Along one long side, a cart's deck overhangs its main beam and needs a stiff edge. The battery's vents come out through the same edge.

Measured from the deck's underside and the cart's middle:
- The edge member is welded up under the deck, between end plates whose inner faces are at y = ±1480 mm.
- Ribs and gussets from the main beam support it at most 420 mm apart.
- Three pipes, 60 mm outside and 52 mm bore, end square against its inner face at y = 80, 200 and 320, with their axes 52 mm below the deck.
- Together the outlets need at least 50 cm² of free area.
- Load: one foot of the payload, 12.3 kN, anywhere along the edge.
- People pass close by.
- 100 a year.

A rolled channel offers a closed face outward and two flanges for the ribs to enter, and needs only sawing. I take UPN 120 in S235, 2960 mm long to fit between the end plates.

With 12.3 kN midway between two supports, it is bent by 12.3 × 0.42 / 4 = 1.3 kN m. Its section modulus is about 61 cm³, so the stress is 21 MPa.

The height also suits the pipes. Their upper edge lies 22 mm below the deck, clear of the flange and its root, so they meet flat web.

Each outlet is a 50 mm hole, slightly smaller than the pipe's bore, so the pipe's end stays covered. Three give 59 cm². They are cut with an annular cutter and countersunk by 0.5 mm on the outside, where fingers can reach them.

CAD program (FreeCAD, mm):

```python
"""Vented channel. Z runs along the cart from its middle, as the brief's y; X points up, from 60 below the deck's underside; Y points inward from the channel's back."""

import FreeCAD as App
import Part
from FreeCAD import Vector

DECK_L = 3000
DECK_T = 16  # for a load that stands on a small foot
DECK_HEIGHT = 450  # above the rail head
WHEEL_D = 300
FLANGE_D = 340
AXLE_Z = FLANGE_D / 2
RAIL_Z = AXLE_Z - WHEEL_D / 2
TOP = RAIL_Z + DECK_HEIGHT
UNDER = TOP - DECK_T
DECK_LIP = 5
PLATE = 15
EDGE_BREAK = 0.5  # on the cut edges that a hand can meet; small pieces are tumbled instead
END_Y = DECK_L / 2 - DECK_LIP
END_IN = END_Y - PLATE
SIDE_H, SIDE_W, SIDE_T = 120, 55, 8  # UPN 120, drawn with one wall and square corners; as rolled, its web is 7 and its tapered flanges 9 on average
VENT_YS = (80, 200, 320)
VENT_Z = 402
VENT_MOUTH = 50


def channel(height, width, wall, length):
    """A rolled channel along z, with its back on y = 0."""
    outer = Part.makeBox(height, width, length, Vector(-height / 2, 0, -length / 2))
    inner = Part.makeBox(height - 2 * wall, width, length, Vector(-height / 2 + wall, wall, -length / 2))
    return outer.cut(inner)


def make_side_channel():
    return channel(SIDE_H, SIDE_W, SIDE_T, 2 * END_IN)


VENT_MOUTHS = [(VENT_Z - UNDER + SIDE_H / 2, y) for y in VENT_YS]

bar = make_side_channel()
inward = Vector(0, 1, 0)
sink_r = VENT_MOUTH / 2 + EDGE_BREAK
for x, z in VENT_MOUTHS:
    mouth = Vector(x, 0, z)
    bar = bar.cut(Part.makeCylinder(VENT_MOUTH / 2, SIDE_W, mouth, inward))
    bar = bar.cut(Part.makeCone(sink_r, 0, sink_r, mouth, inward))

result = bar
Part.show(result)
```
